A printer's bed rides up and down on two upright rails. This piece joins the rail blocks, the bed's support in front and the lead-screw nut's bracket behind. Datum: midway between the blocks, on their mounting faces.

- Rail blocks: centres at x ±45, each with four M3 threads on a 20 mm square, 3.5 deep.
- Bed support: two tongues 12 wide and 40 high at x ±45, bearing 8 mm in front of the datum; M5 screws at z ±12 project 6 mm from them.
- Nut bracket: on the datum plane, 16 high, M4 threads at x ±8, z 0.
- Loads: up to 12 N·m tipping forwards at one tongue and 4.7 N·m sideways from the bed; 390 N upright from a stalled drive, 46 mm behind the datum.
- Room: x ±70, z ±34, and 12 mm forwards to a fixed panel.
- All screws to be reached from the front. 400 a year.

Everything bolts to two parallel faces, so the piece is a flat plate, 120 × 44 × 8 mm, milled from 6061-T6 with every hole made from the front. Its 8 mm puts the tongues where they must bear and leaves 4 mm to the fixed panel.

The eight M3 block screws are sunk 3.2 mm. That leaves 4.8 mm of plate under the heads, and an 8 mm screw reaches 3.2 mm into the 3.5 mm threads. Their counterbores end 0.75 mm beside the tongues, so the tongues bear on flat metal.

The tongues' screws go into M5 threads in the plate itself. Tipping pulls an upper one with up to 12 N·m / 24 mm = 500 N.

The nut bracket's two M4 screws carry most in a stall: 390 N × 46 mm / 8 mm / 2 = 1.1 kN each. They are sunk 4.2 mm, with 3.8 mm of metal beneath.

The part in FreeCAD (millimetres):

```python
"""Z carriage. Its origin is the middle of its front face, 8 mm in front of the datum; y runs back to the rail blocks, z up."""

import FreeCAD as App
import Part
from FreeCAD import Vector

BLOCK_HOLES = 20
Z_RAIL_X = 45
YOKE_PITCH = 24
Z_CARRIAGE = (120, 8, 44)
NUT_BRACKET_PITCH = 16
PY = Vector(0, 1, 0)
CLEAR = {2: 2.4, 2.5: 2.9, 3: 3.4, 4: 4.5, 5: 5.5, 6: 6.6}  # ISO 273 medium


def square(pitch, x=0, y=0):
    return [(x + i * pitch / 2, y + j * pitch / 2) for i in (-1, 1) for j in (-1, 1)]


def hole(shape, d, depth, way, *points):
    return shape.cut([Part.makeCylinder(d / 2, depth, p, way) for p in points])


def counterbored(shape, d, depth, sink, way, *points):
    shape = hole(shape, CLEAR[d], depth, way, *points)
    return hole(shape, {3: 6.5, 4: 7.5, 5: 9.5}[d], sink, way, *points)


Z_BLOCK_SCREWS = [p for s in (-1, 1) for p in square(BLOCK_HOLES, s * Z_RAIL_X)]
TONGUE_SCREWS = [(i * Z_RAIL_X, j * YOKE_PITCH / 2) for i in (-1, 1) for j in (-1, 1)]

wide, thick, high = Z_CARRIAGE
plate = Part.makeBox(wide, thick, high, Vector(-wide / 2, 0, -high / 2))
plate = counterbored(plate, 3, thick, 3.2, PY, *[Vector(x, 0, z) for x, z in Z_BLOCK_SCREWS])
plate = counterbored(plate, 4, thick, 4.2, PY, *[Vector(s * NUT_BRACKET_PITCH / 2, 0, 0) for s in (-1, 1)])
plate = hole(plate, 5, thick, PY, *[Vector(x, 0, z) for x, z in TONGUE_SCREWS])

result = plate
Part.show(result)
```
